Each digit of an air-driven therapy glove ends in a clip that anchors the closed end of a bellows. This is the clip's lower half, on the cloth over the fingertip.

Datum: cloth surface, midway between the cap's legs; x toward the hand, z up.
- Bellows: a 12.2 mm bead ends it, from x = 1.5 to 3.9, axis at z = 12.5. From x = 7 on, folds hang down to z = 2.
- Cap: legs 5 mm long in x and 1.1 mm thick, outer faces at y = ±7.3, ends at z = 1.5; barbs point 0.7 mm outward and catch at z = 3.35. It rests at z = 5.5, and ahead of x = -4.1 at z = 1.5, out to x = -11. Its rear wall, about x = 4.2 to 5.8, has a slot 8.8 mm wide below the bellows.
- Thrust: 25 N toward the fingertip at z = 12.5.
- Only thread may reach the skin.
- 100,000 a year.

Tipping decides this seat: 25 N × 12.5 mm = 0.31 N m tries to roll it over its front edge. A 1.5 mm flange therefore runs from x = -11 to a heel at x = 10.4, low enough to pass under the folds. The heel's pair of eyes sits 19.4 mm from the front edge, so its thread takes 16 N. A second pair holds the front.

It is injection moulded in PA6, for strength in the thin heel. The socket is 14.7 mm wide at the top and the cap's barbs catch 0.65 mm under its ledges. Windows from below form those ledges, so no slides are needed there.

A 7.8 mm wide saddle carries the bead from underneath and also fills the lower part of the slot in the cap's rear wall. Ahead of the socket the flange widens to 17.8 mm, as a footing for the cap.

The part in CadQuery (millimetres):

```python
"""Tip seat. It has a flange at each end: the bellows' 0.3 N m pull 16 N on the heel's thread."""

import cadquery as cq

AXIS_H = 12.5  # centre line above the cloth
THROAT_R = 4.2
BEAD_R = 6.1
CLIP_L = 8
CLIP_W = 18
SEAT_H = 5.5
TONGUE_L, TONGUE_T, TONGUE_Y = 5, 1.1, 7.3  # the cap's snap legs
BARB, LEDGE_Z = 0.7, 3.5
PLAY = 0.1
WELL_L, WELL_W, FLOOR = TONGUE_L + 2 * PLAY, 8.4, 1.5  # the well under the socket, and the floor below it
EYE_D, EYE_PITCH = 1.6, 4.4
HEEL_L, HEEL_W, EYE_EDGE = 5, 12, 2
TIP_REAR = 5.4
TIP_NOSE = -11
RECESS_H = 10
DRAFT = 1
TONGUE_MIDDLE = TONGUE_Y - TONGUE_T / 2
LEG_ROOM = TONGUE_T / 2 + BARB + PLAY  # from the middle of a leg, for its barb and for springing over the ledge
HEEL = TIP_REAR + HEEL_L
TIP_EYES = (HEEL - EYE_EDGE, TIP_NOSE + 2 * EYE_EDGE)


def underside(eyes):
    """Windows up to the ledges that the barbs catch, and the pairs of eyes."""
    windows = (
        cq.Workplane("XY", origin=(0, 0, LEDGE_Z))
        .pushPoints([(0, -TONGUE_MIDDLE), (0, TONGUE_MIDDLE)])
        .rect(WELL_L, 2 * LEG_ROOM)
        .extrude(-LEDGE_Z, taper=-DRAFT)
    )
    holes = (
        cq.Workplane("XY")
        .pushPoints([(x, y) for x in eyes for y in (-EYE_PITCH / 2, EYE_PITCH / 2)])
        .circle(EYE_D / 2)
        .extrude(FLOOR)
    )
    return windows.union(holes)


def seat_block(half_socket):
    """What takes one cap: a socket for the legs over a well."""
    outline = cq.Sketch().rect(CLIP_L, CLIP_W).vertices().fillet(0.8)
    block = cq.Workplane("XY").placeSketch(outline).extrude(SEAT_H, taper=DRAFT * 0.6)
    socket = (
        cq.Workplane("XY", origin=(0, 0, LEDGE_Z))
        .rect(WELL_L, 2 * half_socket)
        .extrude(SEAT_H, taper=-DRAFT * 0.6)
    )
    well = cq.Workplane("XY", origin=(0, 0, FLOOR)).box(
        WELL_L, WELL_W, LEDGE_Z - FLOOR, centered=(True, True, False)
    )
    return block.cut(socket).cut(well)


heel_flange = (
    cq.Workplane("XY", origin=(TIP_NOSE, 0, 0))
    .box(HEEL - TIP_NOSE, HEEL_W, FLOOR, centered=(False, True, False))
    .edges("|Z")
    .fillet(1)
)
nose_flange = (
    cq.Workplane("XY", origin=(TIP_NOSE, 0, 0))
    .box(-TIP_NOSE - TONGUE_L / 2 - 0.5, CLIP_W - 2 * PLAY, FLOOR, centered=(False, True, False))
    .edges("|Z")
    .fillet(1)
)

# the saddle under the bead, which also fills the lower part of the slot in the cap's rear wall
saddle_l = TIP_REAR - WELL_L / 2 - PLAY
saddle = (
    cq.Workplane("XY", origin=(TIP_REAR - saddle_l / 2, 0, 0))
    .rect(saddle_l, 2 * THROAT_R - 0.6)
    .extrude(RECESS_H, taper=DRAFT * 0.6)
)
bead = cq.Workplane("YZ", origin=(0, 0, AXIS_H)).circle(BEAD_R).extrude(CLIP_L)

result = (
    seat_block(TONGUE_Y + PLAY / 2)
    .union(heel_flange.union(nose_flange))
    .union(saddle)
    .cut(bead)
    .cut(underside(TIP_EYES))
)
```
